A toy robot's right leg swings ±10° on a fixed 5 mm hip shaft, and this is the outward half of its thigh, which carries its share of about 30 N when a child leans on the robot. With the hip axis on the leg's joint plane as datum, a retaining ring runs 15.75 mm out on the shaft; the eye of a parallel link, reaching 5 out, lies 13 ahead and 4 above; the inner half turns on the shaft from 21.8 to 31.3 inside the plane, and its screw bosses, 5.4 across, end 6 inside the plane at 11.5 below and 6 behind, and at 30 below and 4 behind. The shin, which doesn't bend at the knee, comes up inside the thigh with its knee face 21.75 out at 57 below, and has holes of 9.2 there and of 5.65 at 44 below, 2 ahead; outside go a round cap on a 6 mm peg at the knee and a trim plate with 3 mm pegs 3 ahead, at 14 and 28 below. Yearly need: 100,000.

The hip shaft, the shin and the inner half all meet here, so I treat the part as a shell with posts. It is moulded in ABS with 1.6 mm walls and opens outward from the joint plane.

The hip bore is 5.1 mm wide at its inner end and 9.5 long, in an 8.6 mm post. Alone it would let the leg lean about 1.3°, as its draft widens it to 5.3 mm. The inner half has such a bore too: their narrow ends lie 28 mm apart on the shaft, and that span keeps the leg square within about 0.2°. This half's outer pad ends 0.15 mm short of the retaining ring. A rib stops the link's eye from wandering outward, also with 0.15 play.

The knee doesn't bend. A 9 mm post and a 5.4 mm peg enter the shin's two holes, and two points lock it against turning. The post is bored 6 mm for the cap, which hides it.

The screws go in from outside through wells, whose ends take the inner half's bosses and align the halves. The wells lie under the trim plate, so no screw shows. The lower edge drops round the knee and overlaps the shin.

CAD program (CadQuery, mm):

```python
"""Right thigh outer.

y is the height over the ground, with the hip axis at x = 0, y = 169; z points outward from the joint plane.
The left leg's half is drawn, with x to the back; the last line mirrors it into the right one, whose x points ahead.
"""

import math
import cadquery as cq

WALL = 1.6
DRAFT = 0.6
PLAY = 0.15
TALL = 60  # taller than any half shell
SCREW_HOLE = 2.8
BOSS_D, WELL_D, WELL_WALL, WELL_FLOOR, SOCKET = 5.4, 5.6, 1.2, 1.8, 1.2
PEG_D = 3  # pegs of the trim plates
LEAD = 0.4  # lead-in of a bore or socket
HIP_Z = 169
KNEE_Z = 112
LEG_X = 50
HIP_D = 5
LINK_AT = (-13, 4)
LINK_X = 51
LINK_HUB = 8
THIGH = [(96, -32, 22, 22.5, 0.74), (119, -32, 22, 22.5, 0.74), (145, -27, 21, 19, 0.74), (168, -23.5, 19, 14.5, 0.76), (178, -21.5, 17, 12, 0.76), (186, -16, 12, 7, 0.7)]
THIGH_TOP = 183
THIGH_HEM = [(-45, 119.5), (-15, 118.5, 3), (-12.5, 99.5, 11), (12.5, 99.5, 11), (15, 117, 3), (35, 118)]
KNEE_D, KNEE_SEAT = 21, 23.5
KNEE_POST, KNEE_PEG, KNEE_PEG_AT = 9, 5.4, (-2, 125)  # these two lock the shin in the thigh
HIP_PAD = 15.6
THIGH_SCREWS = [(4, 139, 6), (6, 157.5, 6)]  # driven from outside, under the trim plate
PLATE_PEGS = [(-3, 155), (-3, 141)]
CAP_PEG = 6


def tan(degrees):
    return math.tan(math.radians(degrees))


def rect(x0, x1, y0, y1):
    return [(x0, y0), (x1, y0), (x1, y1), (x0, y1)]


def outline(corners, z=0, inset=0):
    """A closed wire of lines and corner arcs, moved in by inset."""
    points = [cq.Vector(c[0], c[1], 0) for c in corners]
    turn = math.copysign(1, sum(p.cross(q).z for p, q in zip(points, points[1:] + points[:1])))
    bends = []
    for before, p, after, corner in zip(points[-1:] + points, points, points[1:] + points[:1], corners):
        a, b = (p - before).normalized(), (after - p).normalized()
        p = p + cq.Vector(-a.y - b.y, a.x + b.x, 0) * (turn * inset / (1 + a.dot(b)))
        if len(corner) > 2:
            r, half = max(corner[2] - inset * math.copysign(1, a.cross(b).z * turn), 0.2), math.acos(a.dot(b)) / 2
            bends.append((p - a * (r * math.tan(half)), p + (b - a).normalized() * (r * (1 / math.cos(half) - 1)), p + b * (r * math.tan(half))))
        else:
            bends.append((p,))
    last = bends[-1][-1]
    wire = cq.Workplane("XY", origin=(0, 0, z)).moveTo(last.x, last.y)
    for start, *arc in bends:
        wire = wire.lineTo(start.x, start.y)
        if arc:
            wire = wire.threePointArc(*arc)
    return wire.close().val()


def prism(corners, z0, z1, draft=DRAFT, inset=0):
    """An outline at z0 that narrows toward z1; a negative draft widens it."""
    ends = [outline(corners, z0, inset), outline(corners, z1, inset + abs(z1 - z0) * tan(draft))]
    return cq.Workplane(obj=cq.Solid.makeLoft(ends, True))


def peg(x, y, d, z0, z1, draft=DRAFT):
    """A round post, d across at z0, that narrows toward z1."""
    base, h = cq.Plane((x, y, z0), (0.8, 0.6, 0), (0, 0, z1 - z0)), abs(z1 - z0)
    post = cq.Solid.makeCone(d / 2, d / 2 - h * tan(draft), h) if draft else cq.Solid.makeCylinder(d / 2, h)
    return cq.Workplane(obj=post.moved(cq.Location(base)))


def lead_in(x, y, d, z):
    """The chamfer at the mouth of a bore that runs up from z."""
    return peg(x, y, d + 2 * LEAD + 0.2, z - 0.1, z + LEAD + 0.1, 45)


def tube(x, y, d, bore, z0):
    """A hollow post with its free end at z0 and a tapered bore."""
    return (
        peg(x, y, d, z0, TALL, -DRAFT)
        .cut(peg(x, y, bore + 2 * tan(DRAFT), z0 - 1, TALL + 1))
        .cut(lead_in(x, y, bore, z0))
    )


def rib(x0, x1, y0, y1, z0=0, z1=TALL):
    """A rib with its free edge at z0."""
    return prism(rect(x0, x1, y0, y1), z0, z1, -DRAFT)


def section(y, a0, a1, height, full, crown, foot, lean):
    """Half a cross-section, from a1 over the crown to a0. Fullness 0.55 is an ellipse, 1 nearly square."""
    rise = height - foot
    lean = min(lean * rise, 0.2 * (a1 - a0))
    net = [(a1, foot), (a1 - lean * full, foot + rise * full), (crown + (a1 - lean - crown) * full, height),
           (crown + (a0 + lean - crown) * full, height), (a0 + lean * full, foot + rise * full), (a0, foot)]
    net = [cq.Vector(a, y, z) for a, z in net]
    arch = cq.Edge.makeSpline(
        [net[0], (net[2] + net[3]) * 0.5, net[5]],
        tangents=[(net[1] - net[0]) * 3, (net[3] - net[2]) * 1.5, (net[5] - net[4]) * 3],
        parameters=[0.0, 1.0, 2.0],
        scale=False,
    )
    return cq.Wire.assembleEdges([arch, cq.Edge.makeLine(net[5], net[0])])


def even(rows, count):
    """Rows at even steps, on curves that pass through the given ones and never overshoot them."""
    steps = [math.hypot(b[0] - a[0], max(abs(v - u) for u, v in zip(a[1:4], b[1:4]))) for a, b in zip(rows, rows[1:])]
    rates = [[(v - u) / h for u, v in zip(a, b)] for a, b, h in zip(rows, rows[1:], steps)]
    slopes = [rates[0], *([2 * p * q / (p + q) if p * q > 0 else 0 for p, q in zip(a, b)] for a, b in zip(rates, rates[1:])), rates[-1]]
    out = []
    for i in range(count):
        s, k = i * sum(steps) / (count - 1), 0
        while k < len(steps) - 1 and s > steps[k]:
            s, k = s - steps[k], k + 1
        t, h = s / steps[k], steps[k]
        out.append([(1 + 2 * t) * (1 - t) ** 2 * a + t * (1 - t) ** 2 * h * p + t * t * (3 - 2 * t) * b + t * t * (t - 1) * h * q
                    for a, b, p, q in zip(rows[k], rows[k + 1], slopes[k], slopes[k + 1])])
    return out


def body(rows, inset=0, count=18):
    """One half of a sculpted body, moved in by inset. An inset body reaches 1 past the parting."""
    rows = even([(*r, (r[1] + r[2]) / 2) for r in rows], count)
    sections = []
    for k, (y, a0, a1, height, full, crown) in enumerate(rows):
        before, after = rows[max(k - 1, 0)], rows[min(k + 1, count - 1)]
        rates = [(after[i] - before[i]) / (after[0] - before[0]) for i in (1, 2, 3)]
        d0, d1, dz = (inset * math.hypot(1, rate) for rate in rates)
        lean = tan(1.2) * min(math.hypot(1, max(map(abs, rates[:2]))), 4)
        sections.append(section(y, a0 + d0, a1 - d1, height - dz, full, crown, -1 if inset else 0, lean))
    return cq.Workplane(obj=cq.Solid.makeLoft(sections))


def below():
    return cq.Workplane("XY", origin=(0, 0, -TALL)).box(900, 900, TALL, centered=(True, True, False))


def inside(skin):
    """All that lies within the middle of a half shell's wall or below its parting: ribs and bosses end there."""
    return skin(WALL / 2).union(below())


def well(x, y, level):
    """Each well ends in a socket that takes the end of its boss, and so locates the halves."""
    socket = BOSS_D + 0.25
    return (
        peg(x, y, WELL_D + 2 * WELL_WALL, -level - SOCKET, TALL, -DRAFT)
        .cut(peg(x, y, socket, -level, -level - 2 * SOCKET, 0))
        .cut(lead_in(x, y, socket, -level - SOCKET))
    )


def well_bore(x, y, level):
    return peg(x, y, WELL_D, WELL_FLOOR - level, TALL + 5, -DRAFT).union(peg(x, y, SCREW_HOLE, -level - 0.5, WELL_FLOOR - level + 1, 0))


def thigh_skin(t):
    return (
        body(THIGH, t, count=16)
        .intersect(prism(rect(-50, 50, 80, THIGH_TOP), -2, TALL, inset=t))
        .union(peg(0, KNEE_Z, KNEE_D - 2 * t, KNEE_SEAT - t, 8, -DRAFT))
    )


def thigh_openings():
    return [
        prism([*THIGH_HEM, (35, 80), (-45, 80)], -1, TALL, -DRAFT),
        peg(0, HIP_Z, HIP_D + 0.1, HIP_PAD - 10, TALL, -DRAFT),
        peg(0, KNEE_Z, CAP_PEG, KNEE_SEAT - 6.5, TALL, -DRAFT),
        *(peg(x, y, PEG_D + 0.1, 10, TALL, 0) for x, y in PLATE_PEGS),
        *(well_bore(*screw) for screw in THIGH_SCREWS),
        lead_in(0, HIP_Z, HIP_D + 0.1, HIP_PAD - 9.5),
    ]


def thigh():
    shell = (
        thigh_skin(0)
        .union(peg(0, HIP_Z, 9.5, HIP_PAD, HIP_PAD - 5, -DRAFT))
        .cut(thigh_skin(WALL))
    )
    x, y = LINK_AT[0], HIP_Z + LINK_AT[1]
    posts = (
        peg(0, HIP_Z, HIP_D + 3.6, HIP_PAD - 9.5, TALL, -DRAFT)
        .union(peg(0, KNEE_Z, KNEE_POST, KNEE_SEAT - 5, TALL, -DRAFT))
        .union(tube(*KNEE_PEG_AT, KNEE_PEG, 2, KNEE_SEAT - 10.5))
        .union(rib(x - 0.7, x + 0.7, y - 4, y + 3, LINK_X - LEG_X + LINK_HUB / 2 + PLAY))
    )
    for screw in THIGH_SCREWS:
        posts = posts.union(well(*screw))
    shell = shell.union(posts.intersect(inside(thigh_skin)))
    for opening in thigh_openings():
        shell = shell.cut(opening)
    return shell


shape = thigh()

result = shape.mirror("YZ")
```
